- Edges the short end wall of a carrying case's lid and holds the seal that keeps out dust and light showers.
- Datum: the middle of the rim's face and the case's outer face. x runs along the wall, y into the lid's depth, z inward.
- Seal: self-adhesive sponge tape, 4 mm wide and 3 mm thick, centred at z = 4.45 mm. Its free face must lie level with the rim's face.
- The base's tongue, 3 mm wide, presses 0.9 mm into the tape when the case is latched. The tape resists with about 75 kPa.
- End wall: 6.3 mm thick with its facing, outer surface at z = 1.3 mm, edge at y = 4 mm. Its thickness varies slightly.
- Corner pieces butt at x = ±62 mm and lap over the outer face, which must be flush with theirs at z = 0. Their 3 mm rivets pass through at (±56, 8).
- Two per case, 400 a year. The lid's long sides need another 222 m a year of the same edge.

The seal needs a straight seat of constant depth, and the wall's edge needs a cover. An extruded section gives both without machining along its length. The lid's four sides together use about 270 m a year, so they share the die. The metal is 6063-T6, anodised against wear and damp.

The groove is 4.2 mm wide and 3 mm deep, so the 4 x 3 mm tape drops in and lies flush. From the other side a 6.6 mm slot takes the 6.3 mm wall, with 0.3 mm for glue and thick plywood.

Between groove and slot 1 mm of metal remains. The tongue loads it with 0.075 x 3 = 0.23 N per mm of length. Even if the wall's edge gave no support, the stress would be about 0.23 x 6.6/4 / (1²/6) = 2.3 MPa.

The outer leg is 1.3 mm thick, which brings it flush with the corner pieces; the inner leg is 1 mm. A shallow flute runs along the outside. The rim is sawn square at 124 mm and drilled 3.1 mm for the two corner rivets.

The model, in CadQuery:

```python
"""Lid end rim. y and z run opposite to the brief's: the lid's depth is toward -y, the case's inside toward -z."""

import cadquery as cq

CASE_W = 160
PLY_T, FACING_T, SKIN = 6, 0.3, 1.3  # plywood, its aluminium facing, and the wall of rims and trims
PANEL_T = PLY_T + FACING_T
RIM_H, RIM_W = 12, PANEL_T + 2 * SKIN
LID_WEB = 4  # from a rim's face to its panel
SEAL_W, SEAL_T = 4, 3  # sponge in the lid's groove keeps 85 N on each latch
RIM_SLOT = PANEL_T + 0.3  # takes the thickest plywood and its glue
FLUTE_W = 6
FLUTE_D = 0.3
CORNER = 18  # rims and trims end this far from a corner
RIM_RIVET = 8
EAR_RIVET = 24
RIVET_HOLE = 3.1


def pair(x, y):
    return [(-x, y), (x, y)]


def ear_holes(wall):
    return pair(wall / 2 - EAR_RIVET, -RIM_RIVET)


ACROSS_WALL = cq.Plane(origin=(0, 0, 0), xDir=(0, 0, -1), normal=(1, 0, 0))


def rim_section():
    """A slot for the panel under a groove for the seal; x runs into the case."""
    groove_near = RIM_W / 2 - (SEAL_W + 0.2) / 2
    groove_far = RIM_W / 2 + (SEAL_W + 0.2) / 2
    flute_top = -RIM_H / 2 + FLUTE_W / 2
    flute_bottom = -RIM_H / 2 - FLUTE_W / 2
    return [
        (0, 0),
        (groove_near, 0),
        (groove_near, -SEAL_T),
        (groove_far, -SEAL_T),
        (groove_far, 0),
        (RIM_W, 0),
        (RIM_W, -RIM_H),
        (SKIN + RIM_SLOT, -RIM_H),
        (SKIN + RIM_SLOT, -LID_WEB),
        (SKIN, -LID_WEB),
        (SKIN, -RIM_H),
        (0, -RIM_H),
        (0, flute_bottom),
        (FLUTE_D, flute_bottom),
        (FLUTE_D, flute_top),
        (0, flute_top),
    ]


wall = CASE_W

result = (
    cq.Workplane(ACROSS_WALL)
    .polyline(rim_section())
    .close()
    .extrude(wall / 2 - CORNER, both=True)
    .copyWorkplane(cq.Workplane("XY"))
    .pushPoints(ear_holes(wall))
    .hole(RIVET_HOLE)
)
```
